Design the cover over the power-cable entry of a servo motor. It mounts on a flat pad of the frame; x runs across the pad and y along the shaft toward the front.
- M3 threads in the pad at x = ±8 mm, y = -8.7 and 17 mm.
- The lead pocket below spans x = ±7 mm and y = -5.6 to 10.2 mm. A gasket lies in a rebate of the pad, 2.7 mm wider all round.
- A pin's end, in a groove of the pad at y = 20.5 mm, should be covered too.
- The cable is 7 mm thick and leaves toward +y, its axis 7.3 mm above the pad, in a rubber bush of 9 mm that needs 2.5 mm of wall.
- A steel saddle, 6 mm wide, clamps the cable at y = 17 mm with the two screws there.
- Six cores turn from the cable down into the pocket.
- Up to 27 mm of height is free. IP65; 8,000 a year.

The cores need room to turn through a right angle, so the cover is a plate with a hollow box on it, moulded in PBT-GF30.

The plate is 26 × 44 mm and 2.5 mm thick, flat below to press the gasket. It runs on to y = 29.5 mm, which covers the pin and gives the saddle a seat. The two screws at the saddle have plain holes, since they clamp both saddle and plate; the two at the other end are countersunk and lie flush.

The box is 18 mm wide and 12.8 mm high, with walls of 1.5 mm. Above 8.3 mm its sides lean in to a 9 mm roof, which follows the round cable. Only the end wall toward the cable is thicker, 2.5 mm, to hold the bush.

The box draws off the pad with 2 degrees of draft on its end walls. The 9 mm cable hole lies across that direction, and a slide forms it.

The part in CadQuery (millimetres):

```python
"""Lead cover."""

from math import radians, tan
import cadquery as cq

OUTER_DRAFT = 2
CLEAR_D = {3: 3.4, 4: 4.5, 5: 5.5}
POWER_CABLE_D = 7
BUSH_WALL = 1
LEAD_PLATE_W, LEAD_PLATE_Y, LEAD_PLATE_T, PLATE_R = 26, (-14.5, 29.5), 2.5, 3
LEAD_BOX_W, LEAD_BOX_TOP_W, LEAD_BOX_Y, LEAD_BOX_SHOULDER, LEAD_BOX_H = 18, 9, (-5.2, 11.5), 8.3, 12.8
LEAD_SCREW_X = 8
LEAD_SCREW_Y = (-8.7, 17)
CABLE_H = 7.3
COUNTERSINK_D = 6.72  # ISO 10642 M3: the two lower screws lie flush
OUTLET_WALL = 1.5
BUSH_L = 2.5


def lean(height, angle):
    """How far a drafted wall leans over its height."""
    return height * tan(radians(angle))


LEAD_SCREW_POINTS = [(side * LEAD_SCREW_X, y) for y in LEAD_SCREW_Y for side in (-1, 1)]


def lead_box(wall, end_wall, foot):
    """The faceted box of the lead cover, or the room inside it."""
    sections = []
    for z, width in ((foot, LEAD_BOX_W), (LEAD_BOX_SHOULDER - wall / 2, LEAD_BOX_W - 0.5), (LEAD_BOX_H - wall, LEAD_BOX_TOP_W + wall)):
        low, high = LEAD_BOX_Y[0] + wall + lean(z, OUTER_DRAFT), LEAD_BOX_Y[1] - end_wall - lean(z, OUTER_DRAFT)
        x = width / 2 - wall
        corners = [cq.Vector(-x, low, z), cq.Vector(x, low, z), cq.Vector(x, high, z), cq.Vector(-x, high, z)]
        sections.append(cq.Wire.makePolygon(corners, close=True))
    return cq.Workplane(obj=cq.Solid.makeLoft(sections, True))


LEAD_MOUTH = cq.Plane(origin=(0, LEAD_BOX_Y[1], CABLE_H), xDir=(1, 0, 0), normal=(0, 1, 0))

cover = (
    cq.Workplane("XY", origin=(0, sum(LEAD_PLATE_Y) / 2, 0))
    .box(LEAD_PLATE_W, LEAD_PLATE_Y[1] - LEAD_PLATE_Y[0], LEAD_PLATE_T, centered=(True, True, False))
    .edges("|Z")
    .fillet(PLATE_R)
    .faces(">Z")
    .workplane(origin=(0, 0, 0))
    .pushPoints(LEAD_SCREW_POINTS[:2])
    .cskHole(CLEAR_D[3], COUNTERSINK_D, 90)
    .pushPoints(LEAD_SCREW_POINTS[2:])
    .hole(CLEAR_D[3])
    .union(lead_box(0, 0, LEAD_PLATE_T))
    .cut(lead_box(OUTLET_WALL, BUSH_L, 0))
    .cut(cq.Workplane(LEAD_MOUTH).circle(POWER_CABLE_D / 2 + BUSH_WALL).extrude(-BUSH_L - 0.5))
)

result = cover
```
